Design the moving iron of a small DC magnet that pulses about 30 times a second, 35 strokes at a time. It pulls 120 N over a 6 mm stroke. Two go in each breaker, so 1000 a year.

Datum is the outer face of the yoke on the push side; everything below counts away from it along the axis.

- **Fixed core:** 15.9 diameter, flat face at 17.
- **Bobbin:** bore 16.1 at its narrowest.
- **Yoke's far leg:** 16 mm hole, from 48 to 52.
- **Push rod:** 8 mm, non-magnetic. It passes through the core and must be fixed firmly in your part, with 14 mm of hold.
- **Return spring:** 18.8 outside and 16.4 inside. It stands on the yoke's far face and is 22 long at rest, pushing 10 N there and 17 N when pulled in.

Dry indoor use.

A round slug with a flange does it all in one turning. Free-cutting steel 11SMnPb30 carries flux well enough and turns quickly; a thin plating keeps off rust.

The body is 15.8, for free running in the 16 mm yoke hole with little air gap. Its face rests at 23, which leaves the 6 mm stroke to the core. A small chamfer leaves the face 14.8 across, or 122 mm² round the rod. With the gap nearly closed, 120 N then needs √(2 x 4π x 10⁻⁷ x 120 / 122 x 10⁻⁶) = 1.6 T, which this steel still carries.

The flange begins at 74, where the spring's 22 mm end. It is 19.6 across, just over the spring's 18.8, and 2 thick, to keep the moving mass low. The rod's hole is reamed 0.03 under size for a press fit. It is 15 deep, so the rod's 14 never bottoms.

The model, in CadQuery:

```python
"""Magnet plunger."""

import cadquery as cq

TIGHT = 0.03
length, bore, pin, stroke, spring, socket = 52, 16, 8, 6, 22, 14

d, face, head = bore - 0.2, -round(length / 3) - stroke, -length - spring

plunger = (
    cq.Workplane("XY", origin=(0, 0, head - 2))
    .circle((bore + 3.6) / 2)
    .extrude(2)
    .faces(">Z")
    .workplane()
    .circle(d / 2)
    .extrude(face - head)
    .faces(">Z")
    .edges()
    .chamfer(0.5)
    .faces(">Z")
    .workplane()
    .hole(pin - TIGHT, socket + 1)
)

result = plunger
```
